The outer face of an exoskeleton's hip lever has bare screw heads and edges that catch sleeves and hands. It needs a coloured cover. The datum is the joint axis on the lever's outer face, y up along the leg, z outward.

- The lever's disc is 80 mm across, with flush screws. Three M3 threads lie on a 29 mm radius, one straight up and the others 120° either side.
- A tail, 36 mm wide, runs down to y -66. From y -43 down it is 15 mm deep behind the face. Four flush screws sit in it at x ±8, y -48 and -60. Its sides and face are to be covered.
- A thigh tube, 30 mm wide and from 1 to 17 mm behind the face, can slide up to y -66. It must stay free.
- Free room outward: 5 mm.
- Behind the lever, from 7.5 mm behind its outer face, stands the joint's fixed drum, 82 mm across. The cover turns with the lever and must clear it.
- It sees knocks from door frames and hands, sweat and drizzle, and carries no drive load.
- It comes off whenever the leg is detached.
- Make 200 a year.

With no drive load, the cover can be thin nylon. Sintered PA12 takes dye for the colour and needs no mould for 200 a year.

A disc 76 mm across stays 2 mm inside the lever's rim. It is 3.7 mm thick in the middle and falls in an arc to 2.5 mm at the edge, so a sleeve slides off. Its flat underside lies on the lever and hides the flush screws.

Over the tail it becomes a shroud 41 mm wide, with 2.2 mm cheeks and a 3.2 mm roof. The cheeks clear the tail by 0.3 mm a side and reach 1.5 mm past its back edge. The shroud's lower end is open and 36.6 mm wide inside, so the 30 mm tube can come right up to the tail. Its outer top edges are rounded by 2.4 mm.

Three 3.4 mm holes match the threads. Each is counterbored 6.4 mm down to a 1.5 mm seat, so three screws free the cover.

The heads of these screws set the disc's thickness. It is 3.26 mm there, so the counterbore is 1.76 mm deep, and an M3 button head, 1.65 mm high, lies 0.1 mm below the face. A disc 0.7 mm thinner would leave the head 0.6 mm proud, where it can catch a sleeve. The web between disc and shroud is 2.7 mm thick. All this stays within the 5 mm of free room.

The part in CadQuery (millimetres):

```python
"""Hip trim. The lever's outer face, the brief's datum, is at z = 61 here."""

import cadquery as cq

PRINT_GAP = 0.3
CLEAR = {2.5: 2.9, 3: 3.4, 4: 4.5, 5: 5.5, 6: 6.6}
LEVER_Z = (54, 61)
TRIM_D = 76
TRIM_SCREWS = 3
TRIM_R = 29
TRIM_SEAT = 1.5
HIP_TRIM_T = 3.7
KNEE_CAP_T = 6
BAR_Y = (-256, -43)
TAIL_W, TAIL_END, TAIL_Z = 36, -66, 46


def hole(d, z0, z1):
    return (
        cq.Workplane("XY", origin=(0, 0, z0))
        .polarArray(TRIM_R, 90, 360, TRIM_SCREWS)
        .circle(d / 2)
        .extrude(z1 - z0)
    )


def block(x, y, z):
    return (
        cq.Workplane("XY")
        .box(x[1] - x[0], y[1] - y[0], z[1] - z[0], centered=False)
        .translate((x[0], y[0], z[0]))
    )


def both(width, middle=0):
    return middle - width / 2, middle + width / 2


def domed_cap(thickness, rim):
    return (
        cq.Workplane("XZ")
        .moveTo(0, LEVER_Z[1] + thickness)
        .lineTo(TRIM_D / 5, LEVER_Z[1] + thickness)
        .tangentArcPoint((TRIM_D / 2, LEVER_Z[1] + rim), relative=False)
        .lineTo(TRIM_D / 2, LEVER_Z[1])
        .lineTo(0, LEVER_Z[1])
        .close()
        .revolve(360, (0, 0, 0), (0, 1, 0))
    )


# The shroud over the lever's tail
shroud = (
    block(both(TAIL_W + 5), (TAIL_END - 1, BAR_Y[1] - 1), (TAIL_Z - 1.5, LEVER_Z[1] + HIP_TRIM_T - 0.5))
    .faces(">Z")
    .edges("not >Y")
    .fillet(2.4)
    .cut(block(both(TAIL_W + 2 * PRINT_GAP), (TAIL_END - 2, 0), (0, LEVER_Z[1])))
)
tongue = block(both(TAIL_W - 1), (BAR_Y[1] - 1, -TRIM_D / 3), (LEVER_Z[1], LEVER_Z[1] + 2.7))

# The disc is thick enough to sink the heads of its screws
result = (
    shroud
    .union(tongue)
    .union(domed_cap(HIP_TRIM_T, 2.5))
    .cut(hole(CLEAR[3], LEVER_Z[1], LEVER_Z[1] + TRIM_SEAT))
    .cut(hole(6.4, LEVER_Z[1] + TRIM_SEAT, LEVER_Z[1] + KNEE_CAP_T))
)
```
